- Holds two ball bearings that roll on the back of a gantry beam and keep the torch carriage from tipping when the torch is caught. It also ties the carriage's top and bottom plates together.
- The plates are 6 mm thick and 106 mm apart, each with a 9 mm hole on the post's axis. Datum: halfway between them, level with the beam's middle.
- Bearings: 15 bore, 42 outside, 13 wide, one high and one low, as far apart as the beam allows.
- The beam's back face is 21 mm from the post's axis and flat to 44 above and below the datum.
- A rack on that face, from 38 to 50 above, comes within 9 mm of the axis.
- Radial load: 380 N on the upper bearing or 430 N on the lower, not both together.
- 200 a year.

Two bearing seats in line on a round post make this a turned part. 11SMnPb30 bar machines well, and blackening leaves the seats' size unchanged.

The post is 106 mm long and fills the gap between the plates. An M8 thread in each end takes a screw through the plate.

The rack decides the shape. At its height the post may be at most 9 mm in radius. The Ø15 upper journal passes with 1.5 mm to spare; the Ø20 middle would foul it by 1 mm. So the upper journal is 33 mm long, and its bearing sits against the shoulder, 5 mm below the rack. The lower journal is 22 mm, which puts that bearing's edge just where the beam's flat ends.

Each bearing is held between the Ø20 shoulder and a circlip, with 0.2 mm of play: 0.1 mm up to the groove, and 0.1 mm that the 1 mm circlip has in it.

The upper load bends the post most: 380 × 26.5 × 79.5 / 106 = 7550 N mm, or 23 MPa in Ø15.

The part in OpenSCAD (millimetres):

```openscad
// Roller post. Each end has a journal, a circlip's groove and an M8 thread for the screw through the carriage's plate.
// It stands on z = 0, its lower end; the brief's datum is at z = 53.

$fn = 96;
eps = 0.01;

THREAD_D = 8;
PITCH = 1.25;  // M8 coarse
TAP_DRILL = 6.8;
POINT = 0.3;  // length of a 118 degree drill's point, in diameters
LEAD_IN = 0.5;  // chamfer at the journals' ends
TUBE_H = 100;
TRUCK_GAP = 3;
DECK_IN = TUBE_H / 2 + TRUCK_GAP;
BACK_ROLLER_W = 13;
BACK_ROLLER_BORE = 15;
POST_D = 20;
POST_L = 2 * DECK_IN;
POST_JOURNALS = [22, 33];  // the lower and the upper journal's length
POST_PLAY = 0.02;
POST_THREAD = 16;
CLIP_GROOVE_D = 14.3;
CLIP_GROOVE_W = 1.1;
CLIP_PLAY = 0.1;

journal_r = (BACK_ROLLER_BORE - POST_PLAY) / 2;
floor_r = CLIP_GROOVE_D / 2;

// The room of a thread below z = 0, with its core hole three pitches deeper and the drill's point.
module blind_thread(d, deep) {
    core = TAP_DRILL / 2;
    bottom = -deep - 3 * PITCH;
    rotate_extrude()
        polygon([
            [0, bottom - POINT * TAP_DRILL],
            [core, bottom],
            [core, -deep],
            [d / 2, -deep],
            [d / 2, eps],
            [0, eps]
        ]);
}

// Half section (r, z) of one end, from its face to the post's full diameter.
function end(length) =
    let (groove = length - BACK_ROLLER_W - CLIP_PLAY)
    [
        [0, 0],
        [journal_r - LEAD_IN, 0],
        [journal_r, LEAD_IN],
        [journal_r, groove - CLIP_GROOVE_W],
        [floor_r, groove - CLIP_GROOVE_W],
        [floor_r, groove],
        [journal_r, groove],
        [journal_r, length],
        [POST_D / 2, length]
    ];

module post() {
    lower = end(POST_JOURNALS[0]);
    upper = end(POST_JOURNALS[1]);
    difference() {
        rotate_extrude()
            polygon(concat(
                lower,
                [for (i = [len(upper) - 1 : -1 : 0]) [upper[i][0], POST_L - upper[i][1]]]
            ));
        mirror([0, 0, 1])
            blind_thread(THREAD_D, POST_THREAD);
        translate([0, 0, POST_L])
            blind_thread(THREAD_D, POST_THREAD);
    }
}

post();
```
